- A magnet on a cabinet door needs something to hold on to when the door is shut. This part is it.
- Datum: x right from the magnet's face, y back from the rear face of the upright front frame, z from the magnet's centre.
- Magnet: a disc of 10 mm, facing right, centred at y 21.5. Door and magnet arrive from the left.
- Frame: two M3 threads at x 13, z ±7, reached from behind.
- Bottles are taken out to the left, from y 36.5 back; that way stays free.
- Load: opening pulls to the left with up to 20 N at the magnet.
- Indoors, with occasional reagent drips.
- One in each instrument, 2,000 a year.

The magnet faces sideways and the frame faces backward, so the keeper is an angle: one leg on the frame, one under the magnet. It must be magnetic, which rules out the common stainless 304; galvanised mild steel holds the magnet and its zinc resists drips.

The magnet's leg is 28 mm long and 26 mm high. The disc ends at y 26.5, so its whole face lands on flat metal, and the leg stops 8.5 mm short of the bottles' way out.

The weakest section runs through the two screw holes, where 26 - 2 x 3.4 = 19.2 mm is left. With 1.5 mm sheet: 20 N x 20.75 mm / (19.2 x 1.5²/6) = 58 MPa, well within mild steel.

The foot points away from the door, so a screwdriver reaches both screws from behind. The part is laser cut, tumbled to take off the burrs, and needs a single bend.

The part in CadQuery (millimetres):

```python
"""Keeper, placed as in the instrument: the brief's zero lies at x -142, y 3.5, z 154, and the axes run the same ways."""

import cadquery as cq

CLEAR = {2: 2.4, 2.5: 2.9, 3: 3.4, 4: 4.8}

HALF = 160
T = 1.5
SKIN = 1
SIDE = HALF - SKIN
FRAME_Y = 2
PULL = (-SIDE, 38, 154)
PULL_DEEP = 14
KEEPER_X = -SIDE + PULL_DEEP + 3

y, z = FRAME_Y + T, PULL[2]

# An angle with a bend of inside radius T
keeper = (
    cq.Workplane("XY", origin=(KEEPER_X, y, z - 13))
    .moveTo(19, 0)
    .lineTo(2 * T, 0)
    .tangentArcPoint((0, 2 * T), relative=False)
    .lineTo(0, 28)
    .lineTo(T, 28)
    .lineTo(T, 2 * T)
    .tangentArcPoint((2 * T, T), relative=False)
    .lineTo(19, T)
    .close()
    .extrude(26)
)

# Screw holes
keeper = (
    keeper.copyWorkplane(cq.Workplane("ZX", origin=(KEEPER_X + 13, FRAME_Y + 2 * T, z)))
    .pushPoints([(-7, 0), (7, 0)])
    .hole(CLEAR[3], 4)
)

result = keeper
```
